- Covers the graphic display of a laboratory instrument. The text must read clearly when lit, and the display's edges should not show when it is dark.
- It lies in a recess of the keypad housing, 140 × 41 mm at its floor, with 2.5 mm corners. The sides open by 1° toward the front.
- The floor is a flat ledge 2 mm wide round an opening of 136 × 37 mm.
- The housing's face is curved: the recess is 2.6 mm deep at its two ends and 6 mm in the middle. Nothing may stand out of it.
- Loads: a pressing finger, and wiping. The instrument works with organic solvents, and a wet glove or cloth may touch the pane.
- 200 a year.

A flat pane is enough, because the ledge is flat although the housing is curved. It is cut by laser from tinted acrylic sheet, which needs no tool and leaves a clean edge. The tint hides the display's border until the backlight is on.

Acrylic's weak spot is solvent. The laser leaves the edge in tension, and there even alcohol can craze it. So the panes are annealed after cutting, for two hours at 80 °C, and cooled slowly; the adhesive is free of solvent, and the pane is wiped with soapy water only. Acetone or dichloromethane still mars it, even from a wet glove, so in acrylic the pane misses the brief. It must be made of chemically toughened glass instead, 2 mm thick and with the same outline, cut and ground before it is toughened, and with a tinted film on its back. Until then, a marred pane must be replaced.

The thickness is 2 mm. At the ends, where the recess is only 2.6 mm deep, the pane stays 0.6 mm below the surface, so a cloth doesn't catch its edge.

The outline is 139.4 × 40.4 mm, 0.3 mm inside the recess all round, with 2.2 mm corners to match. It drops in without force, and at least 1.4 mm of ledge remains for the bond even if it lies fully to one side.

CAD program (build123d, mm):

```python
"""Lens, drawn upright at its place in the instrument: x to the right, y to the rear, z up. Its back lies on the recess's ledge, at y = LENS_Y."""

from build123d import *

X, Y, Z = Vector(1, 0, 0), Vector(0, 1, 0), Vector(0, 0, 1)
LEFT = -407
WALL = -179
MID = (LEFT + WALL) / 2
FACE_Y = -188
LENS_Y = FACE_Y - 3
DISPLAY_W, DISPLAY_H, DISPLAY_Z = 140, 41, 535.5


def outline(corners, radius=0):
    """A polygon with round corners; a third number gives a corner its own radius."""
    with BuildSketch() as sketch:
        with BuildLine():
            Polyline([c[:2] for c in corners], close=True)
        make_face()
        for c in corners:
            if r := (c[2] if len(c) > 2 else radius):
                fillet(sketch.vertices().sort_by_distance((*c[:2], 0))[0], r)
    return sketch.sketch


def panel(x0, x1, y0, y1, radius=0):
    return outline([(x0, y0), (x1, y0), (x1, y1), (x0, y1)], radius)


def layer(sketch, start, end, along="z", mode=Mode.ADD):
    """Extrudes a sketch between two levels: it is drawn in x y, in x z along y, or in y z along x."""
    plane, way = {"z": (Plane.XY.offset(start), Z), "y": (Plane.XZ.offset(-start), Y), "x": (Plane.YZ.offset(start), X)}[along]
    extrude(plane * sketch, end - start, dir=way, mode=mode)


def key_outline(x, z, w, h, gap=0):
    return panel(MID + x - w / 2 - gap, MID + x + w / 2 + gap, z - h / 2 - gap, z + h / 2 + gap, (7 if 15 < h < DISPLAY_H else 2.5) + gap)


def display_outline(gap):
    return key_outline(0, DISPLAY_Z, DISPLAY_W, DISPLAY_H, gap)


with BuildPart() as part:
    layer(display_outline(-0.3), LENS_Y - 2, LENS_Y, "y")

result = part.part
```
